Two oxygen regulators need a stand in the cabin of a diving sphere, at a height the seated crew can read.

- Each regulator is 120 mm wide, 110 mm high, 45 mm deep and weighs 1.4 kg. It has two M4 threads in its back, 90 mm apart at mid-height. Both sit side by side, 130 mm between centres, their middles 550 mm above the floor.
- Datum: the floor and the plane of the regulators' backs. Two M8 threads in the 12 mm floor lie 44 mm behind that plane, 90 mm to each side of the middle.
- Floor space behind the plane: 80 mm.
- People will steady themselves on it: 200 N at the top, with under 10 mm of give.
- It enters through a 520 mm round hatch.
- Damp air; one piece.

One strip, folded once, gives a back for the regulators and a foot for the floor. It is 260 mm wide for the two units side by side and 620 mm high, so their tops are covered. The foot reaches 60 mm back and takes both M8 screws.

Stiffness sets the thickness. In 8 mm steel, 200 N at the top gives 124 N m and 45 MPa, and the back bends by about 7 mm. Aluminium of the same thickness would give three times that. S235 is strong enough and folds well, here with a 12 mm inside radius; paint keeps the damp off.

The blank is laser-cut and folded, and the holes are drilled afterwards, so the regulators' height doesn't depend on the bend. The finished stand passes the hatch on end.

People hold the top, where square corners and sharp edges could cut a hand. So the two upper corners have a radius of 15 mm, which still covers the regulators, and all outer edges are rounded to 2 mm before painting. The holes are only deburred, so that the screw heads keep their flat seat.

The part in build123d (millimetres):

```python
"""Oxygen stand. The floor is at z = 0 and the regulators' backs are at x = 70; the foot runs back toward +x."""

from build123d import *

BOTTLE_D = 140
CONSOLE_W = 260
CONSOLE_H = 620
CONSOLE_BOLT = 90
CONSOLE_CORNER = 15
CONSOLE_EDGE = 2  # people hold the top
REGULATORS_AT = ((65, 550), (-65, 550))
STAND_H = 340
STAND_T = 8
STAND_FOOT = 60
STAND_BOLT = 30
UNIT_PITCH = 90
CLEAR = {3: 3.4, 4: 4.5, 5: 5.5, 6: 6.6, 8: 9, 10: 11, 12: 13.5, 16: 17.5, 20: 22}
UNDER = (Align.CENTER, Align.CENTER, Align.MAX)
CUT = Mode.SUBTRACT


def facing(at, way):
    return Location(Plane(origin=at, z_dir=way))


def bore(d, depth):
    """A flat-bottomed hole down from each current place."""
    Cylinder(d / 2, depth, align=UNDER, mode=CUT)


STAND_HOLES = [(BOTTLE_D / 2 + STAND_FOOT - 16, s * STAND_BOLT) for s in (-1, 1)]
CONSOLE_HOLES = [(STAND_HOLES[0][0], s * CONSOLE_BOLT) for s in (-1, 1)]
REGULATOR_SCREWS = [(y + s * UNIT_PITCH / 2, z) for y, z in REGULATORS_AT for s in (-1, 1)]


def folded(corners, t):
    """A strip's section from the corners of its middle line; the inside radius of each bend is 1.5 thicknesses."""
    with BuildLine(mode=Mode.PRIVATE) as middle:
        FilletPolyline(*corners, radius=2 * t)
    with BuildSketch(mode=Mode.PRIVATE) as strip:
        trace(middle.line, t)
    return strip.sketch


STAND_LINE = [(BOTTLE_D / 2 + STAND_FOOT, STAND_T / 2), (BOTTLE_D / 2 + STAND_T / 2, STAND_T / 2), (BOTTLE_D / 2 + STAND_T / 2, STAND_H)]


def bent_strip(line, t, width, screws, m=6):
    with BuildPart() as strip:
        extrude(Plane.XZ * folded(line, t), width / 2, both=True)
        with Locations(*[(*p, t) for p in screws]):
            bore(CLEAR[m], t)
    return strip.part


CONSOLE_LINE = [*STAND_LINE[:2], (STAND_LINE[1][0], CONSOLE_H)]

with BuildPart() as stand:
    add(bent_strip(CONSOLE_LINE, STAND_T, CONSOLE_W, CONSOLE_HOLES, 8))
    fillet(stand.edges().filter_by(Axis.X).group_by(Axis.Z)[-1], CONSOLE_CORNER)
    # From the top the rounding runs on round both corners and down the sides, to the end of the foot
    fillet(stand.edges().group_by(Axis.Z)[-1].filter_by(Axis.Y) + stand.edges().group_by(Axis.X)[-1], CONSOLE_EDGE)
    with Locations(*[facing((BOTTLE_D / 2, *p), (-1, 0, 0)) for p in REGULATOR_SCREWS]):
        bore(CLEAR[4], STAND_T)

result = stand.part
```
